The stationary core of a ten-pole servo motor is a stack 80 mm long, and this is its sheet. It surrounds a 98.4 mm rotor that gives about 1.44 mWb per pole at up to 125 Hz, and is shrunk into a 164.75 mm housing bore. Twelve coils, each of 45 turns of 1.5 mm wire, are wound in place by a needle that needs 3.2 mm between neighbouring coils. Moulded insulators on the stack's ends locate by 2.9 mm pegs, 3 mm long, at 76 mm radius on each tooth's centre line. The winder and the shrinking fixture must find the stack's angle from outside. 6,000 motors are built a year.

At 0.5 mm a sheet, 6,000 motors take 960,000 sheets a year, which calls for a stamping die. I use M400-50A and whole rings, so that bore and rim can be cut in one stroke and run true to each other.

The 100 mm bore leaves 0.8 mm round the rotor. The outside is 165 mm, for a 0.25 mm shrink fit. Each tooth is 14 mm wide: 1.44 mWb over 14 x 80 mm is about 1.3 T. Behind a slot's middle the yoke is 8 mm, and half the flux gives 1.1 T there. The slot mouths are 3.6 mm, wide enough for the needle.

Six half-sheared pegs, 3 mm across and 0.25 mm high, press into the next sheet and lock the stack without welds. Behind every tooth are a 3 mm hole for the insulator's peg and a 4 mm wide notch in the rim for clocking.

The part in build123d (millimetres):

```python
"""Stator lamination."""

import math
from build123d import *

STATOR_OD = 165
STATOR_BORE = 100
SHEET = 0.5
DIMPLE_D, DIMPLE_H = 3, 0.25  # half-sheared interlocks: the die presses each sheet's pegs into the pits of the sheet before
STATOR_DIMPLES = (78, 6, 7.5)
TEETH, TOOTH_W, SHOE_X, YOKE_X, SHOE_SLOPE, SLOT_MOUTH, SLOT_R = 12, 14, 53, 72, 30, 3.6, 1
NOTCH_W, NOTCH_DEPTH, PEG_X, PEG_D = 4, 2.5, 76, 3
BASE = (Align.CENTER, Align.CENTER, Align.MIN)


def polar(radius, angle):
    return radius * math.cos(math.radians(angle)), radius * math.sin(math.radians(angle))


def turned_by(point, angle):
    """A corner (x, y, radius) turned about the origin."""
    c, s = polar(1, angle)
    return (point[0] * c - point[1] * s, point[0] * s + point[1] * c, *point[2:])


def outline(corners, plane=Plane.XY):
    """A closed sketch through corners (u, v) or (u, v, radius)."""
    with BuildSketch() as sketch:
        with BuildLine():
            Polyline(*[c[:2] for c in corners], close=True)
        make_face()
        for corner in corners:
            if len(corner) == 3:
                fillet(sketch.vertices().sort_by_distance((*corner[:2], 0))[0], corner[2])
    face = sketch.sketch.face()
    return plane * Sketch([face if face.normal_at().Z > 0 else -face])


def dimple_places(radius, count, first):
    return [polar(radius, first + k * 360 / count) for k in range(count)]


TOOTH_ANGLE = 360 / TEETH


def on_shoe(length):
    """A point on the back of a pole shoe, this far from the tooth's flank."""
    dy, dx = polar(length, SHOE_SLOPE)
    return SHOE_X - dx, TOOTH_W / 2 + dy


def slot_corners():
    """The slot between the first two teeth; its mouth runs out into the bore."""
    half = TOOTH_ANGLE / 2
    root, further = turned_by(on_shoe(0), -half), turned_by(on_shoe(1), -half)
    lip = root[0] + (further[0] - root[0]) * (-SLOT_MOUTH / 2 - root[1]) / (further[1] - root[1])
    side = [(STATOR_BORE / 2 - 2, -SLOT_MOUTH / 2, 0.5), (lip, -SLOT_MOUTH / 2, 0.5), (*root, SLOT_R), turned_by((YOKE_X, TOOTH_W / 2, SLOT_R), -half)]
    corners = [*side, (YOKE_X / polar(1, half)[0], 0, SLOT_R), *[(x, -y, r) for x, y, r in side[::-1]]]
    return [turned_by(c, half) for c in corners]


def notch_corners():
    """A groove in the back of the first tooth, by which the winder and the shrinking fixture clock the stack."""
    inner, outer = STATOR_OD / 2 - NOTCH_DEPTH, STATOR_OD / 2 + 0.6
    return [(inner, -NOTCH_W / 2, 0.3), (outer, -NOTCH_W / 2, 0.3), (outer, NOTCH_W / 2, 0.3), (inner, NOTCH_W / 2, 0.3)]


with BuildPart() as lamination:
    with BuildSketch():
        Circle(STATOR_OD / 2)
        Circle(STATOR_BORE / 2, mode=Mode.SUBTRACT)
        with PolarLocations(0, TEETH):
            add(outline(slot_corners()), mode=Mode.SUBTRACT)
            add(outline(notch_corners()), mode=Mode.SUBTRACT)
        with PolarLocations(PEG_X, TEETH):
            Circle(PEG_D / 2, mode=Mode.SUBTRACT)
    extrude(amount=SHEET)
    with Locations(*dimple_places(*STATOR_DIMPLES)):
        Cylinder(DIMPLE_D / 2, SHEET + DIMPLE_H, align=BASE)
        Cylinder(DIMPLE_D / 2, DIMPLE_H, align=BASE, mode=Mode.SUBTRACT)

result = lamination.part
```
